A toothed pulley has to drive the rubber track of a window cleaning robot.

The belt is a T5, 18 mm wide with 52 teeth. It runs round this pulley and an equal one 80 mm away. Side plates 10 mm each side of the belt's middle guide the belt, so the pulley need not. Fixed thrust collars stand 9.5 mm each side of the middle, and the pulley's hub may rub on them.

The shaft is 5.96 mm across over a length of 18.6, with one flat 2.08 mm from its axis.

Peak torque is 0.5 N m, normal torque half that, at 40 rpm. Water and window grit get in, and nobody will grease it. Annual need: 120,000.

Belt length fixes the teeth: 52 x 5 less two runs of 80 leaves 100 mm, so 20 teeth. Acetal suits the rest, as it slides dry on the thrust collars and doesn't swell much in water.

I part the mould in the middle of the teeth, and everything tapers from there to both ends by 0.6 degrees. Flanges would block that pull, and the side plates make them needless.

Solid plastic would sink and go out of round. So a 2 mm web joins a 10.6 mm hub to the rim, which is about 1.7 mm thick under the tooth gaps at its ends. Five ribs a side, 1.4 mm thick, carry torque and belt pull between them.

The hub is 18.6 mm long and leaves 0.2 mm to each collar. The bore is 6.02 mm with a matching flat, tightest in the middle, where it centres the pulley. Tooth gaps are 0.2 mm larger than the belt's teeth all round.

CAD program (CadQuery, mm):

```python
"""Drive pulley."""

from math import radians, tan
import cadquery as cq

WALL = 2
BELT_TOOTH = 1.2
PULLEY_TEETH = 20
PULLEY_R = 15.5
PULLEY_HALF = 9.3
SEAT_D = 6
FLAT_DEPTH = 0.9
LEAN = PULLEY_HALF * tan(radians(0.6))


def post(d, z0, z1, angle=0.6):
    """A round boss or core pin of diameter d at z0, which narrows toward z1."""
    return (
        cq.Workplane("XZ")
        .polyline([(0, z0), (d / 2, z0), (d / 2 - abs(z1 - z0) * tan(radians(angle)), z1), (0, z1)])
        .close()
        .revolve(360, (0, 0, 0), (0, 1, 0))
    )


def keyed(d, depth):
    """A round bore with one flat, which widens toward the end of the pulley."""
    flat = d / 2 - depth
    section = (
        cq.Workplane("YZ")
        .polyline([(-d, 0), (flat, 0), (flat + LEAN, PULLEY_HALF), (-d, PULLEY_HALF)])
        .close()
        .extrude(d, both=True)
    )
    return post(d, 0, PULLEY_HALF, -0.6).intersect(section)


def belt_tooth(grow=0):
    """A T5 tooth that hangs from the pulley radius and widens toward the end of the pulley."""
    return (
        cq.Workplane("XY", origin=(0, 0, PULLEY_HALF))
        .polyline([
            (-0.9 - grow, PULLEY_R - BELT_TOOTH - grow),
            (0.9 + grow, PULLEY_R - BELT_TOOTH - grow),
            (1.5 + grow, PULLEY_R + 0.4),
            (-1.5 - grow, PULLEY_R + 0.4),
        ])
        .close()
        .offset2D(LEAN, "intersection")
        .extrude(-PULLEY_HALF, taper=0.6)
    )


bore = keyed(SEAT_D + 0.02, FLAT_DEPTH)

wheel = post(2 * PULLEY_R, 0, PULLEY_HALF)
tooth = belt_tooth(0.2)
for i in range(PULLEY_TEETH):
    wheel = wheel.cut(tooth.rotate((0, 0, 0), (0, 0, 1), i * 360 / PULLEY_TEETH))

wheel = wheel.cut(post(2 * PULLEY_R - 6.4, PULLEY_HALF, WALL / 2))
wheel = wheel.union(post(SEAT_D + 4.6, WALL / 2, PULLEY_HALF))

rib_x0, rib_x1 = SEAT_D / 2 + 1, PULLEY_R - 2.6
rib = (
    cq.Workplane("XY", origin=(0, 0, WALL / 2))
    .center((rib_x0 + rib_x1) / 2, 0)
    .rect(rib_x1 - rib_x0, 1.4)
    .extrude(PULLEY_HALF - 2 - WALL / 2, taper=0.6)
)
for i in range(5):
    wheel = wheel.union(rib.rotate((0, 0, 0), (0, 0, 1), i * 72))

wheel = wheel.cut(bore)

result = wheel.mirror("XY", union=True)
```
